Lid over the rear bay of a tracked robot's hull; it also carries the radio gear. x runs from the hull's centreline, y aft from the lid's front edge, in mm.

- Hull frame: 370 wide, 368.5 long; opening x ±157, y 14.5 to 340.5. M5 threads at x ±166, y 33.5, 153.5 and 273.5, and at x ±70, y 8 and 351.5.
- Foam seal on the frame, held at 2 mm by spacers.
- Radio box, open below, bedded in sealant: M5 threads at x ±112, y 21.5 and 135.5.
- Two modules inside it, with feet for M4 at x 0 and 90, y 49.5 and 109.5.
- Carry handle, 56 wide: M8 threads at x ±16, y 303.5. Lifting pull 600 N.
- Camera mast: M8 thread at (75, 258.5).
- Antenna post: M6 thread at (-170, 343.5).
- Cable grommet for a 24 hole at (-60, 43.5).
- Outdoors, rain. 40 a year.

The lid must seal the bay and take the handle's pull without a frame of its own. A flat 5 mm plate of 5052-H32 does both, with handle and mast bedded in sealant. Suppose only the strip under the handle's 56 mm block carried 600 N to the rear line of screws, 48 mm away: 600 × 48 / (56 × 5² / 6) = 123 MPa, under two thirds of the yield.

It is laser-cut to 370 × 368.5 mm with all its holes, countersunk and tapped, then powder-coated with the threads plugged. The two modules screw into M4 threads in the plate, so nobody has to hold nuts under the lid.

Handle, mast and box are screwed from below, where their screw heads hang in the open bay. The M8 screws leave half a millimetre all round in the 9 mm holes under handle and mast, and rain that crept under either foot would run through into the bay. So both feet are bedded in sealant, like the box. The antenna post stands over the frame instead, with only the 2 mm seal gap beneath. Its hole is therefore countersunk from below, so that the M6 head lies flush.

The part in OpenSCAD (millimetres):

```openscad
// Rear deck. y is measured in the hull: the lid's front edge lies at y = 126.5, its underside at z = 0.

$fn = 96;
eps = 0.01;

// ISO 273 medium
CLEAR_M5 = 5.5;
CLEAR_M6 = 6.6;
CLEAR_M8 = 9;

HULL_W = 370;
TAIL_Y = 495;
HALF_W = HULL_W / 2;
CROSSBAR_Y = 126;
CROSSBAR_SCREW = 8.5;
REAR_DECK_T = 5;
DECK_GAP = 0.5;
RIM_X = 166;  // the lines of screws round the rim
RIM_Y = TAIL_Y - 17;
REAR_DECK_SCREWS = [
    for (x = [-RIM_X, RIM_X], y = [160, 280, 400]) [x, y],
    for (x = [-70, 70], y = [CROSSBAR_Y + CROSSBAR_SCREW, RIM_Y]) [x, y]
];
BOX_AT = [0, 205];
BOX_SCREWS = [for (x = [-112, 112], y = [-57, 57]) [x, y]];
COMPUTER_AT = [45, 176];
RADIO_AT = [45, 236];
MODULE_SCREW_X = 45;
MODULE_SCREW_D = 4;
DECK_PORT = [-60, 170];
DECK_PORT_D = 24;
CARRY_AT = [0, 430];
MAST_AT = [75, 385];
POST_AT = [-170, 470];
POST_HEAD_D = 13.44;  // ISO 10642, M6
CORNER_R = 2;

CARRY_SCREWS = [[-16, 0], [16, 0]];
MODULE_SCREWS = [[-MODULE_SCREW_X, 0], [MODULE_SCREW_X, 0]];

function shifted(points, by) = [for (p = points) p + by];

module rect(x0, x1, y0, y1, radius) {
    offset(r = radius)
        offset(delta = -radius)
            translate([x0, y0])
                square([x1 - x0, y1 - y0]);
}

// Holes through the deck
module drill(points, d) {
    for (p = points)
        translate([p[0], p[1], -eps])
            cylinder(d = d, h = REAR_DECK_T + 2 * eps);
}

// A 90 degree countersink in the underside
module countersink(at, d, head_d) {
    depth = (head_d - d) / 2;
    translate([at[0], at[1], -eps])
        cylinder(r1 = head_d / 2 + eps, r2 = d / 2, h = depth + eps);
}

difference() {
    linear_extrude(REAR_DECK_T)
        rect(-HALF_W, HALF_W, CROSSBAR_Y + DECK_GAP, TAIL_Y, CORNER_R);

    drill(concat(REAR_DECK_SCREWS, shifted(BOX_SCREWS, BOX_AT)), CLEAR_M5);
    drill(concat(shifted(CARRY_SCREWS, CARRY_AT), [MAST_AT]), CLEAR_M8);  // handle and mast are bedded in sealant over these
    drill(concat(shifted(MODULE_SCREWS, COMPUTER_AT), shifted(MODULE_SCREWS, RADIO_AT)), MODULE_SCREW_D);
    drill([DECK_PORT], DECK_PORT_D);

    drill([POST_AT], CLEAR_M6);
    countersink(POST_AT, CLEAR_M6, POST_HEAD_D);
}
```
